This piece meets obstacles first. It sits round the nose of a mower's floating shell, which senses the push. Datum: the ground under the rear axle; x forward, y left, z up, mm.

- Shell, 3.6 thick: at z 96 its outside runs through (465, 0), (449, ±81), (399, ±157), (363, ±184), (322, ±198), nearly upright.
- Its lower edge is at z 88 ahead of x 342 and falls to z 49 at x 316.
- Screws, 2.9 x 9.5, come square through the shell from inside at y ±57 and ±150, z 96.
- Casters swing inside the shell's outline: keep out.
- A docking slot begins at z 128.
- Tall grass must pass under the middle 270 without being flattened.
- Push: 220 N anywhere in front.
- Sun and rain; grey, unpainted. 20,000 a year.

I use ASA, coloured through, because it stands sunlight without paint. One injection moulding wraps the nose and runs down to the shell's lower edge at both ends. It has a 4 mm wall, stands about 17 mm ahead of the shell at the nose and hangs down to z 51, in the middle to z 57.

The middle is a comb of 20 teeth at 13 mm pitch. The arched slots between them reach up to z 85 and let the grass through standing.

Behind each tooth a fin about 3 mm thick runs back to the shell's outline. It bears on the shell above its lower edge, so a push on a tooth goes into the shell and doesn't just bend the wall. Beyond the comb five more fins on each side go on at the same pitch, out to y ±188.5; farther out they would run along the shell instead of meeting it. Four bosses take the screws, which stay hidden inside. Their pilot holes are drilled in a jig, since they lie across the mould's pull.

The push low down sets the bumper's depth. On the tip of one tooth, 220 N acts 25 mm below the arch and makes 5500 N mm. With a 3 mm wall only 9 mm ahead of the shell, tooth and fin would be 8.8 mm deep, with a section modulus of 47 mm³, and see about 118 MPa; ASA yields at about 45. At nearly 17 mm deep they have 170 mm³ and see about 32 MPa, and about 35 at the shell's lower edge, 31 mm above the tip.

Beyond the comb the bumper hangs 37 mm below the shell's edge, so 220 N makes 8140 N mm there. A fin is at least 20 mm deep along the push; its 212 mm³ alone see at most about 38 MPa. The wall between the fins and past the last one I reckon as a flat plate that hangs from its top: at 3 mm it would reach about 75 MPa, at 4 mm it reaches about 42. That is under the yield, with little in hand.

The depth makes the mower 8 mm longer. I ask the dock's designer for as much more room below the plug.

The part in CadQuery (millimetres):

```python
"""Bumper."""

import math
import cadquery as cq

SIDES = (1, -1)  # left, right
PILOT3 = 2.3
SKIN = [
    # lip, skirt, crease, the trim's seam
    (0, (467, 0, 66), (464, 0, 183), (450, 0, 196)),
    (0, (464, 42, 66), (460, 39, 184), (445, 35, 197)),
    (0, (452, 84, 66), (445, 78, 187), (429, 70, 200)),
    (0, (430, 124, 66), (423, 116, 191), (405, 102, 204)),
    (0, (402, 161, 66), (395, 152, 196), (376, 129, 208)),
    (0, (367, 189, 66), (357, 176, 199), (338, 148, 212)),
    (2, (325, 204, 66), (315, 186, 199), (296, 158, 216)),
    (5, (280, 208, 66), (272, 188, 196), (255, 162, 219)),
    (6, (235, 208, 66), (230, 189, 192), (215, 167, 223)),
    (8, (198, 209, 66), (194, 193, 188), (180, 172, 225)),
    (9, (170, 212, 66), (166, 202, 184), (150, 175, 226)),
    (3, (150, 230, 66), (141, 220, 180), (126, 178, 232)),
    (1, (130, 232, 66), (118, 222, 202), (102, 179, 246)),
    (1, (100, 231, 80), (90, 220, 228), (76, 179, 263)),
    (1, (55, 229, 110), (51, 217, 249), (42, 178, 275)),
    (1, (0, 226, 140), (0, 215, 258), (2, 176, 278)),
    (1, (-50, 224, 148), (-48, 214, 250), (-40, 173, 271)),
    (2, (-95, 220, 148), (-88, 210, 236), (-75, 169, 260)),
    (4, (-128, 214, 148), (-118, 199, 233), (-101, 162, 255)),
    (7, (-154, 199, 148), (-141, 180, 238), (-114, 144, 254)),
    (8, (-166, 170, 148), (-155, 153, 243), (-125, 123, 253)),
    (8, (-169, 135, 148), (-160, 120, 246), (-132, 101, 245)),
    (8, (-170, 95, 148), (-166, 94, 218), (-136, 76, 242)),
    (8, (-170, 48, 148), (-167, 48, 217), (-138, 40, 243)),
    (8, (-170, 0, 148), (-167, 0, 217), (-138, 0, 243)),
]
SKIN_WALL = 3.6
BUMPER = [
    ((488, 0), (482, 0, 104), (461, 0, 109)),
    ((485, 43), (479, 43, 104), (458, 41, 109)),
    ((473, 89), (465, 87, 104), (445, 82, 109)),
    ((452, 132), (443, 128, 104), (423, 121, 109)),
    ((424, 171), (415, 166, 104), (396, 156, 109)),
    ((393, 202), (384, 194, 104), (367, 181, 109)),
    ((364, 218), (357, 206, 104), (344, 192, 109)),
    ((340, 223), (333, 210, 105), (322, 196, 110)),
    ((320, 224), (314, 212, 98), (304, 199, 103)),
    ((304, 223), (301, 215, 76), (293, 202, 80)),
    ((296, 221), (297, 218, 48), (289, 205, 50)),
    ((284, 220), (286, 217, 26), (280, 205, 31)),
    ((250, 202), (253, 199, 26), (257, 186, 31)),
    ((230, 110), (234, 110, 26), (246, 105, 31)),
    ((230, 0), (234, 0, 26), (246, 0, 31)),
]
BUMPER_HEM_Z, BUMPER_WALL, FINS = 51, 4, 30  # fins: one behind each tooth, and five more on each side
COMB_N, COMB_PITCH, COMB_W, COMB_FIN, COMB_TIP_Z, COMB_TOP_Z = 20, 13, 3.4, 3.6, 57, 85  # teeth: their width at the tip and at the root of the fin behind
BUMPER_SCREWS, BUMPER_SCREW_Z, BUMPER_PILOT = (57, 150), 96, 10.5
RIB_TOP_Z = 112  # fins and bosses start here, above the room, and narrow downward


def slope(degrees):
    return math.tan(math.radians(degrees))


def ring(half):
    """A closed, fair curve from the poles of its left half, nose first."""
    poles = [*half[::-1], *(cq.Vector(p.x, -p.y, p.z) for p in half[1:-1])]
    # the knots of the uniform cubic B-spline that has these poles
    knots = [(a + b * 4 + c) * (1 / 6) for a, b, c in zip(poles[-1:] + poles[:-1], poles, poles[1:] + poles[:1])]
    start = (poles[1] - poles[-1]) * 0.5
    edge = cq.Edge.makeSpline(
        knots + knots[:1],
        tangents=[start, start],
        parameters=[float(k) for k in range(len(knots) + 1)],
        scale=False,
    )
    return cq.Wire.assembleEdges([edge])


def tangents(half):
    poles = [cq.Vector(half[1].x, -half[1].y, half[1].z), *half, cq.Vector(half[-2].x, -half[-2].y, half[-2].z)]
    return [(b - a).normalized() for a, b in zip(poles, poles[2:])]


def moved(half, out=0, up=0):
    """The poles moved outward in plan and upward, by one size or by one for each."""
    out, up = (v if isinstance(v, list) else [v] * len(half) for v in (out, up))
    return [p + cq.Vector(t.y, -t.x, 0).normalized() * o + cq.Vector(0, 0, u) for p, t, o, u in zip(half, tangents(half), out, up)]


def level(half, z, draft=0):
    """The poles taken down or up to the height z, spreading downward by the draft."""
    return moved(half, [(p.z - z) * slope(draft) for p in half], [z - p.z for p in half])


def between(a, b, share, crown=0):
    return [p + (q - p) * share + cq.Vector(0, 0, crown * (q - p).Length) for p, q in zip(a, b)]


def sunk(before, half, after, depth):
    """The poles moved into the skin, so that the bands on both sides lie depth lower."""
    normals = [[t.cross((q - p) * way).normalized() for p, q, t in zip(half, other, tangents(half))] for way, other in ((-1, before), (1, after))]
    return [p - (m + n) * (depth / (1 + m.dot(n))) for p, m, n in zip(half, *normals)]


def skinned(*bands):
    """A solid from bands, each lofted through its curves; the first and last curve are flat and get a lid."""
    faces = []
    for band in bands:
        loft = cq.Solid.makeLoft([ring(r) for r in band], len(band) == 2)
        faces += [f for f in loft.Faces() if f.geomType() != "PLANE"]
    faces += [cq.Face.makeFromWires(ring(r)) for r in (bands[0][0], bands[-1][-1])]
    return cq.Solid.makeSolid(cq.Shell.makeShell(faces))


def under_skin(depth=0):
    """All that lies depth under the walls; above the crease it rises straight up."""
    skirt, crease, seam = ([cq.Vector(*row[k]) for row in SKIN] for k in (1, 2, 3))
    edge = moved(skirt, [row[0] + 0.3 for row in SKIN], -10)
    foot = level(edge, 36, 2)
    waist = moved(between(skirt, crease, 0.5), 0.2)
    shoulder = between(crease, seam, 0.5, 0.03)
    crease = sunk(waist, crease, shoulder, depth)
    foot, edge, skirt, waist = (moved(c, -depth) for c in (foot, edge, skirt, waist))
    return skinned([foot, edge], [edge, skirt], [skirt, waist, crease], [crease, level(crease, 300)])


def surface_at(solid, y, z):
    """The plane that touches the solid's front at y and z, x level and z outward."""
    inside = cq.Edge.makeLine(cq.Vector(600, y, z), cq.Vector(0, y, z)).intersect(solid)
    hit = max(inside.Vertices(), key=lambda v: v.X)
    point = hit.Center()
    normal = min(solid.Faces(), key=lambda f: f.distance(hit)).normalAt(point)
    return cq.Plane(origin=point, xDir=cq.Vector(0, 0, 1).cross(normal), normal=normal)


def bumper_body(depth=0):
    foot = [cq.Vector(*row[0], 15) for row in BUMPER]
    shoulder, root = ([cq.Vector(*row[k]) for row in BUMPER] for k in (1, 2))
    curves = [moved(foot, -depth), sunk(foot, shoulder, root, depth), sunk(shoulder, root, moved(root, -10, 4), depth)]
    curves.append(level(moved(curves[-1], -6), 20))
    return cq.Workplane(obj=skinned(*zip(curves, curves[1:])))


def bumper_hem():
    """What is cut from under the bumper, seen from ahead: its hem, and the arched slots between the comb's teeth."""
    foot = (COMB_PITCH - COMB_W) / 2
    head, end = foot - (COMB_TOP_Z - COMB_TIP_Z) * slope(3.2), COMB_N * COMB_PITCH / 2 + foot
    slots = [(COMB_PITCH * (COMB_N / 2 - k) + u, z) for k in range(COMB_N + 1) for u, z in ((foot, COMB_TIP_Z), (head, COMB_TOP_Z), (-head, COMB_TOP_Z), (-foot, COMB_TIP_Z))]
    side = [(320, -100), (320, BUMPER_HEM_Z), (200, BUMPER_HEM_Z), (end + 5, BUMPER_HEM_Z + 3)]
    return (
        cq.Workplane("YZ", origin=(150, 0, 0))
        .polyline([*side, *slots, *((-y, z) for y, z in side[::-1])])
        .close()
        .extrude(450)
        .edges("|X")
        .edges(">Z")
        .fillet(2.9)
    )


def bumper_fins():
    """Behind each tooth, and on beyond the comb, a fin runs back to the shell."""
    return (
        cq.Workplane(cq.Plane(origin=(410, 0, RIB_TOP_Z), xDir=(1, 0, 0), normal=(0, 0, -1)))
        .rarray(1, COMB_PITCH, 1, FINS)
        .rect(160, COMB_FIN)
        .extrude(RIB_TOP_Z - BUMPER_HEM_Z, taper=0.5)
    )


def bumper_boss(seat):
    top = cq.Plane(origin=(seat.origin.x, seat.origin.y, RIB_TOP_Z), xDir=seat.xDir, normal=(0, 0, -1))
    return cq.Workplane(top).center(0, 8.5).rect(6.4, 21).extrude(RIB_TOP_Z - (BUMPER_SCREW_Z - 3), taper=1)


inside_shell = under_skin(SKIN_WALL)
bumper_screws = [surface_at(inside_shell, side * y, BUMPER_SCREW_Z) for y in BUMPER_SCREWS for side in SIDES]

room = bumper_body(BUMPER_WALL).cut(bumper_fins())
for seat in bumper_screws:
    room = room.cut(bumper_boss(seat))

bumper = (
    bumper_body()
    .cut(cq.Workplane(obj=under_skin(-0.05)), clean=False)
    .cut(room, clean=False)
    .cut(bumper_hem(), clean=False)
)
for seat in bumper_screws:
    pilot = cq.Workplane(seat).workplane(offset=1).circle(PILOT3 / 2).extrude(BUMPER_PILOT - 1)
    bumper = bumper.cut(pilot, clean=False)

result = bumper
```
